The right-hand holder for a quadcopter's nose camera; a mirrored one sits on the left. Datum: axis of the right nose standoff, at the lower plate's top face; x right, y aft, z up, in mm. Left and right are as seen from in front of the nose.

- The standoff is 3.5 across and 20 long, shut in between two plates that must stay clamped on it.
- The camera's middle plane is at x = -10.15. It is 14 wide and 14 high, reaches 4 behind its M2 side threads, which are at mid height, and tilts up from 0 to 40°. Lens lengths vary.
- Some pilots use a cradle instead, with two M2 screws 16 apart, one above the other, and 20° of tilt.
- Screw heads, 3.8 across, press with 125 N. They also hold the tilt: a 3 g camera at 100 g needs 0.015 N m.
- The holder must swing aside by hand until a camera is fitted.
- Outdoor use, frequent crashes, 100 a year.

A sleeve round the standoff lets the holder swing, and a flat 2 mm cheek beside it takes the camera. Together they suit upright powder printing in tough PA12. The bore is drilled to 3.4 mm, and a 0.6 mm slit down the back lets it spring over the 3.5 mm standoff and grip. The sleeve is 19.8 mm tall, so the plates clamp the standoff and not the nylon.

The cheek's inner face stands 7.15 mm from the camera's middle, which leaves 0.15 mm a side. Pivot holes at mid height, 4.4 and 7.6 mm ahead of the standoff, suit two lens lengths. One screw at 125 N holds about 125 x 0.25 x 1.5 mm = 0.05 N m.

The cradle pivots on a hole near the top, and its lower screw runs in a 25° arc slot 16 mm below. Shallow 4 mm reliefs in the sleeve clear the screw heads.

The model, in build123d:

```python
"""Right camera plate. A sleeve about z and a cheek that reaches forward. The camera tilts on its side screw in a round middle hole, and that screw clamps it."""

from build123d import *

ARM_T = 4
MID_T = 1
BODY_POST_L = 15
NOSE_POST_L = ARM_T + MID_T + BODY_POST_L
SCREW_HOLE = 2.2  # M2 clearance (ISO 273 fine)
POST_X = 10.15
LEAD_IN = 0.3  # at both ends of the bore, on the radius
CAMERA_W = 14  # nano camera, 14 x 14, with one M2 thread at mid height of each side
CAMERA_PLAY = 0.3  # between the cheeks; the camera's screws take it up
CHEEK_T = 2
SLEEVE_D = 5.4
SLEEVE_H = NOSE_POST_L - 0.2  # short of the standoff, which takes the screws' load
SLEEVE_BORE = 3.4  # drilled to size; it springs open over the standoff
SLIT_W = 0.6  # down the back of the sleeve, so that nylon grips like a soft plastic
CHEEK_BACK, CHEEK_REACH = 2.2, 13.2  # from the standoff's axis
BROW_REACH, BROW_DROP, BROW_R, CHIN_R = 6, 5.8, 2, 4
PIVOT_Z = SLEEVE_H / 2  # midway between the plates, which the camera clears as it tilts up
PIVOT_REACH, FRONT_PIVOT_REACH = 4.4, 7.6  # round pivot holes for a long and a short lens
CRADLE_PITCH = 16  # top hole to lower slot, for the screws of a cradle round a digital camera without threads
CRADLE_TILT = 25  # the arc of that slot
HEAD_RELIEF_D = 4  # room in the sleeve for the heads of the camera's screws


def rounded_outline(corners):
    """A face through corners (x, y) or (x, y, radius)."""
    with BuildSketch() as outline:
        with BuildLine():
            Polyline([c[:2] for c in corners], close=True)
        make_face()
        for x, y, radius in (c for c in corners if len(c) == 3):
            fillet(outline.vertices().sort_by_distance((x, y, 0))[0], radius)
    return outline.sketch


inner_x = (CAMERA_W + CAMERA_PLAY) / 2 - POST_X
lower, pivot, upper = [(-PIVOT_REACH, PIVOT_Z + k * CRADLE_PITCH / 2) for k in (-1, 0, 1)]
cheek = rounded_outline([
    (CHEEK_BACK, 0), (CHEEK_BACK, SLEEVE_H), (-BROW_REACH, SLEEVE_H, BROW_R),
    (-CHEEK_REACH, SLEEVE_H - BROW_DROP, BROW_R), (-CHEEK_REACH, 0, CHIN_R)])
with BuildPart() as plate:
    with BuildSketch():
        Circle(SLEEVE_D / 2)
    extrude(amount=SLEEVE_H)
    with BuildSketch(Plane.YZ.offset(inner_x)):
        add(cheek)
        with Locations(pivot, (-FRONT_PIVOT_REACH, PIVOT_Z), upper):
            Circle(SCREW_HOLE / 2, mode=Mode.SUBTRACT)
        with BuildLine(mode=Mode.PRIVATE) as swing:
            CenterArc(upper, CRADLE_PITCH, -90, -CRADLE_TILT)
        SlotArc(swing.edge(), SCREW_HOLE, mode=Mode.SUBTRACT)
    extrude(amount=CHEEK_T)
    with BuildSketch(Plane.YZ.offset(inner_x + CHEEK_T)):
        with Locations([Location(spot, 180) for spot in (lower, pivot, upper)]):
            Circle(HEAD_RELIEF_D / 2)
    extrude(amount=SLEEVE_D, mode=Mode.SUBTRACT)
    with Locations(Location((0, 0, 0), (180, 0, 0)), (0, 0, SLEEVE_H)):
        CounterSinkHole(SLEEVE_BORE / 2, SLEEVE_BORE / 2 + LEAD_IN, counter_sink_angle=60)
    Box(SLIT_W, SLEEVE_D, SLEEVE_H, align=(Align.CENTER, Align.MIN, Align.MIN), mode=Mode.SUBTRACT)

result = plate.part
```
